Inside a flat hip motor, the winding's leads have to pass under and then beside a spinning rotor. Design the piece that keeps them off it.

Heights are from the housing's floor, radii from the motor axis.
- Rotor: 43.5 mm radius, from height 5.0 to 23.5, at up to 1,280 rpm.
- Windings: out to radius 39.2. Their stator core reaches radius 40.5, from height 5.5 to 18.5, and is in place before your part.
- Housing wall: radius 50.5. Screw bosses of 7.6 mm stand at radius 48, 30° to either side of the leads' middle.
- End plate: underside at height 24.5.
- Leads: three of 2.3 mm and a thinner pair, spread over 15° either way. They run outward on the floor with their centres at height 1.25, turn up at radius 48.9, and leave through the end plate at radius 48.

The leads are in place before your part goes in from above. The housing reaches about 50 °C. Yearly need: 200.

A cover that drops over leads already in place must be open toward the floor and the wall. This one is a curved hood, 37° wide, glued to both, with 0.05 mm left at the wall for the bond.

A shelf 1.1 mm thick holds the leads down, its underside 2.5 mm above the floor, 0.1 mm over the thickest lead. It bends up into a wall of about the same thickness that ends 0.2 mm below the end plate. The wall leans inward toward the top, because the leads move in there from radius 48.9 to 48. Two cheeks close the sides and carry the glue.

The tightest place is the rotor's lower edge, where the inside bend of 4.7 mm radius leaves about 0.7 mm. Beside the top of the rotor there is about 1.2 mm.

Thin double-curved walls at 200 a year suit sintered PA12: it needs no mould and no supports, and it insulates.

CAD program (FreeCAD, mm):

```python
"""Lead guide. z = 0 is the underside of the housing's 2 mm floor, so each z is 2 more than the height above the floor."""

import math

import FreeCAD as App
import Part
from FreeCAD import Vector

HOUSING_D = 104
HOUSING_WALL = 1.5
FLOOR = 2
HOUSING_BORE = HOUSING_D - 2 * HOUSING_WALL
PLATE_Z = 26.5
POWER_LEAD_D = 2.3
LEAD_Z = 3.25
DUCT_T = 1.1
DUCT_R = (41.2, 47.6, 45.7)
DUCT_HALF = 18.5
DUCT_BEND = 5.8
BOND_GAP = 0.05


def outline(corners):
    """A flat face through the corners (x, z), where (x, z, r) is rounded."""
    points = [Vector(c[0], 0, c[1]) for c in corners]
    bends = []
    for i, c in enumerate(corners):
        p = points[i]
        if len(c) == 2:
            bends.append((p,))
            continue
        r = c[2]
        u = (points[i - 1] - p).normalize()
        v = (points[(i + 1) % len(points)] - p).normalize()
        half = u.getAngle(v) / 2
        setback = r / math.tan(half)
        middle = p + (u + v).normalize() * (r / math.sin(half) - r)
        bends.append((p + u * setback, middle, p + v * setback))
    edges = []
    for i, bend in enumerate(bends):
        edges.append(Part.LineSegment(bends[i - 1][-1], bend[0]).toShape())
        if len(bend) == 3:
            edges.append(Part.Arc(*bend).toShape())
    return Part.Face(Part.Wire(edges))


def sector(profile, half):
    """The profile turned about Z from -half to half degrees."""
    profile.rotate(Vector(0, 0, 0), Vector(0, 0, 1), -half)
    return profile.revolve(Vector(0, 0, 0), Vector(0, 0, 1), 2 * half)


toe, heel, neck = DUCT_R
low, top, wall = LEAD_Z + POWER_LEAD_D / 2 + 0.1, PLATE_Z - 0.2, HOUSING_BORE / 2 - BOND_GAP
face = [(toe, low + DUCT_T), (heel - DUCT_T - 0.1, low + DUCT_T, DUCT_BEND - DUCT_T), (neck - DUCT_T, top)]
guide = sector(outline(face + [(wall, top), (wall, FLOOR), (toe, FLOOR)]), DUCT_HALF)
duct = [(toe - 1, low), (heel, low, DUCT_BEND), (neck, top), (neck, top + 1), (wall + 1, top + 1), (wall + 1, 0), (toe - 1, 0)]
guide = guide.cut(sector(outline(duct), DUCT_HALF - 1.6)).removeSplitter()

result = guide
Part.show(result)
```
